Where the front and rear halves of a robot's upper shell meet, on both sides, thin ABS edges butt with a 0.5 mm gap. They need something behind them that keeps them in line and lets the front half come off for service. 300 a year, one shape for left and right if possible.

The two inner faces meet at a ridge with 6° between them. Take its middle as the datum. Three M4 screws go through the front half into the frame: 191 above, 191 below and level with the datum, at 16, 16 and 8 in front of the ridge. The frame's tabs lie 2 mm inside the shell. The seam itself wanders up to 6 behind the ridge and 8 in front of it. The rear half has no screws here. The shells run on at least 235 above and 215 below the datum.

The space between shell and frame sets the thickness at 2 mm. The strip is ABS like the shells, so it can be solvent-cemented into the rear half, which has no screws of its own here. The front half stays loose: its three screws pass through the strip and clamp both to the frame, and come out for service.

It is laser-cut flat, 424 long, then bent hot over a form by 6°, with an inside radius of 20. The front leg is 24 wide, which leaves 8 from the outer screws' centres to the edge. The rear leg is 22. Where the seam wanders 6 toward the rear, about 16 is still left for cement.

The Ø5 holes lie symmetrically about the middle, at 16, 8 and 16 from the bend. Turned end for end, the same strip fits the other side.

The model, in build123d:

```python
"""Upper seam strip."""

import math
from build123d import *

THIN = 1.52
SHEET = 2.28
THICK = 3.04
PLATE = 4.76
LAP_T = 2
SHELL_HOLE = 5
BEND_R = {THIN: 2, SHEET: 2.5, THICK: 4, PLATE: 5, LAP_T: 20}
WALL = 3
FOOT_Z, WAIST_Z, CHEST_Z = 206, 742, 882
FOOT_HALF = 310
BODY_HALF = 250
SIDE_DRAFT = 3
RIDGE_X = 56
RIDGE_LEAN = 4.5
LOWER_SEAM_X = 19
UPPER_SCREWS = ((38, 906), (31, 1097), (8, 1287))
LAP_LEGS = (24, 22)
UPPER_LAP = 424


def tan(angle):
    return math.tan(math.radians(angle))


def near(shapes, *points):
    """The vertex or edge nearest to each point."""
    return [shapes.sort_by_distance(point)[0] for point in points]


def facing(point, way, across=None):
    """A place whose z points along way."""
    return Plane(point, x_dir=across, z_dir=way).location


def bent(*points, t=SHEET):
    """The section of a bent strip: one face follows the points, and the metal lies to their left."""
    points = [Vector(p) for p in points]
    ways = [(b - a).normalized() for a, b in zip(points, points[1:])]
    lefts = [Vector(-w.Y, w.X) for w in ways]
    far = [p + (a + b) * (t / (1 + a.dot(b))) for p, a, b in zip(points, lefts[:1] + lefts, lefts + lefts[-1:])]
    with BuildSketch() as section:
        Polygon(*points, *far[::-1], align=None)
        for k, (a, b) in enumerate(zip(ways, ways[1:]), 1):
            inside, outside = (far[k], points[k]) if a.cross(b).Z > 0 else (points[k], far[k])
            fillet(near(section.vertices(), inside), BEND_R[t])
            fillet(near(section.vertices(), outside), BEND_R[t] + t)
    return section.sketch


SIDE_LEAN = math.degrees(math.atan((FOOT_HALF - BODY_HALF) / (WAIST_Z - FOOT_Z)))


def side_plane(lower, end, inset):
    """The +y side of a front (end -1) or rear shell: it is drafted away from the seam."""
    draft = end * tan(SIDE_DRAFT)
    point, rise = ((LOWER_SEAM_X, BODY_HALF, WAIST_Z), tan(SIDE_LEAN)) if lower else ((RIDGE_X, BODY_HALF, CHEST_Z), draft * tan(RIDGE_LEAN))
    return Plane(point, z_dir=(draft, 1, rise)).offset(-inset)


def side_y(x, z):
    """Half the width over the frame's tabs, which lie inside the seam strips."""
    return side_plane(z < WAIST_Z, -1, WALL + LAP_T).intersect(Axis((x, 0, z), (0, 1, 0))).Y


def on_tab(x, z, side):
    """A place on a tab of the frame, facing out."""
    way = side_plane(z < WAIST_Z, -1, WALL).z_dir
    return facing((x, side * side_y(x, z), z), (way.X, side * way.Y, way.Z))


def on_side(x, z, side):
    """The place over it on the inside of a front shell."""
    return on_tab(x, z, side) * Pos(0, 0, LAP_T)


def on_ridge(screws, side):
    """Where the insides of a front and a rear shell meet, midway between a seam's end screws; it faces out, and its x points to the rear."""
    front, rear = (side_plane(screws[0][1] < WAIST_Z, end, WALL) for end in (-1, 1))
    ridge, middle = front.intersect(rear), (on_side(*screws[0], 1).position + on_side(*screws[-1], 1).position) / 2
    point = ridge.position + ridge.direction * (middle - ridge.position).dot(ridge.direction)
    return facing(*[(v.X, side * v.Y, v.Z) for v in (point, rear.z_dir + front.z_dir, rear.z_dir - front.z_dir)])


screws = UPPER_SCREWS
length = UPPER_LAP

(front, rear), holes = LAP_LEGS, [(on_ridge(screws, 1).inverse() * on_side(x, z, 1)).position for x, z in screws]
with BuildPart() as strip:
    with BuildSketch(Plane.XZ):
        add(bent((rear, -rear * tan(SIDE_DRAFT)), (0, 0), (-front, -front * tan(SIDE_DRAFT)), t=LAP_T))
    extrude(amount=length / 2, both=True)
    with Locations([Pos(hole) * Rot(0, -SIDE_DRAFT, 0) for hole in holes]):
        Hole(SHELL_HOLE / 2, 4)

result = strip.part
```
